The load wheels of our warehouse truck need a cap that keeps dust and grit off the axle end. Two a truck, so 600 a year. No mould can be made for it.

Measure from the wheel's outer face inward. The hub has a round recess 146.6 mm in diameter and 23 mm deep. At its bottom is a groove 147.8 mm in diameter and 4 mm high, whose outer flank slopes back to the bore at 25° to the axis. The axle's washer, 52 mm in diameter, ends 3 mm below the wheel's face. A notch in the recess's rim, 10 mm wide, 5 mm outward and 9 mm deep, lets a screwdriver in under the cap. Round the axle a boss, 108 mm in diameter, rises 15 mm from the recess's floor.

The cap should go on by hand and come off with that screwdriver, many times, without loose fasteners. It may stand no more than 2 mm proud of the wheel.

No mould and no screws leave a turned cap that snaps into the groove. Acetal springs well and cuts cleanly.

The cap is 146 mm in diameter, 0.3 mm smaller than the recess all round, and 24 mm high. It rests on the recess's floor and stands 1 mm proud. Its face is 3 mm thick, which leaves 1 mm over the axle's washer.

A full ring would be too stiff to snap. A 12.7 mm cutter therefore mills three long gaps in the 2 mm wall and leaves three fingers, each about 10 mm wide and 18 long. Their barbs must spring in by 0.5 mm. Over the 14 mm from barb to root that strains the acetal by 1.5 x 2 x 0.5 / 14² = 0.8 %, low enough for repeated use.

The barb's leading slope is 15°, for an easy push. Its back slopes at 25° like the groove, so prying releases it.

The cap goes on with a gap at the notch, where the screwdriver catches the gap's edge, 5 mm below the wheel's face. But the notch is 9 mm deep, so fingers alone would leave a hole there, 10 mm wide and 4 mm high, that lets grit in to the axle end. A closed ring inside the gaps therefore shuts it off, 130 mm in outside and 124 mm in inside diameter, turned in one piece with the face and reaching as deep as the fingers, to the recess's floor. It stands 8 mm clear of the boss and 0.65 mm clear of the cutter's path, and leaves 6 mm behind the fingers, which need 0.5.

CAD program (build123d, mm):

```python
"""Hub cap. Three fingers spring into the groove at the bottom of the hub's recess.

z = 0 is the recess's floor, 23 below the wheel's outer face, and z points outward.
"""

import math
from build123d import *

def tan(degrees):
    return math.tan(math.radians(degrees))


def outline(plane, points, holes=(), windows=()):
    """A sketch from corners (u, v) or (u, v, radius), less round holes (u, v, diameter) and windows."""
    with BuildSketch(plane) as sketch:
        for corners, mode in [(points, Mode.ADD), *[(w, Mode.SUBTRACT) for w in windows]]:
            with BuildSketch(mode=mode) as part:
                Polygon(*[p[:2] for p in corners], align=None)
                for p in corners:
                    if len(p) > 2 and p[2]:
                        fillet(part.vertices().sort_by_distance((p[0], p[1], 0))[0], p[2])
        for u, v, d in holes:
            with Locations((u, v)):
                Circle(d / 2, mode=Mode.SUBTRACT)
    return sketch.sketch


def spun(profile, mode=Mode.ADD):
    """Revolves corners (radius, z) about the z axis."""
    revolve(outline(Plane.XZ, profile), axis=Axis.Z, mode=mode)


def turned(profile):
    with BuildPart() as part:
        spun(profile)
    return part.part


HUB_CAP_D, HUB_CAP_H, HUB_CAP_WALL, HUB_CAP_PLAY, HUB_CAP_BARB = 146, 24, 2, 0.3, 0.5
GRIT_RING_BORE, GRIT_RING_D = 124, 130  # the closed ring inside the gaps, which keeps grit off the axle end
FINGERS, FINGER_L, FINGER_GAP_D, FINGER_GAP_ANGLE = 3, 18, 12.7, 102
BARB_Z, BARB_IN, BARB_OUT = 4, 15, 25  # its height, and the slopes in degrees by which it goes in and comes out


def hub_cap_blank():
    r, barb = HUB_CAP_D / 2, HUB_CAP_PLAY + HUB_CAP_BARB
    bore = r - HUB_CAP_WALL
    inside, outside = GRIT_RING_BORE / 2, GRIT_RING_D / 2
    return turned([(bore, 0), (r + barb - (BARB_Z - 0.6) * tan(BARB_IN), 0), (r + barb, BARB_Z - 0.6), (r + barb, BARB_Z), (r, BARB_Z + barb / tan(BARB_OUT)),
                   (r, HUB_CAP_H - 1), (r - 1, HUB_CAP_H), (0, HUB_CAP_H), (0, HUB_CAP_H - 3),
                   (inside, HUB_CAP_H - 3), (inside, 0), (outside, 0), (outside, HUB_CAP_H - 3), (bore, HUB_CAP_H - 3)])


FINGER_R = (HUB_CAP_D - HUB_CAP_WALL) / 2

with BuildPart() as part:
    add(hub_cap_blank())
    for k in range(FINGERS):
        with BuildSketch():
            SlotArc(Edge.make_circle(FINGER_R, start_angle=k * 360 / FINGERS, end_angle=k * 360 / FINGERS + FINGER_GAP_ANGLE), FINGER_GAP_D)
        extrude(amount=FINGER_L, mode=Mode.SUBTRACT)

result = part.part
```
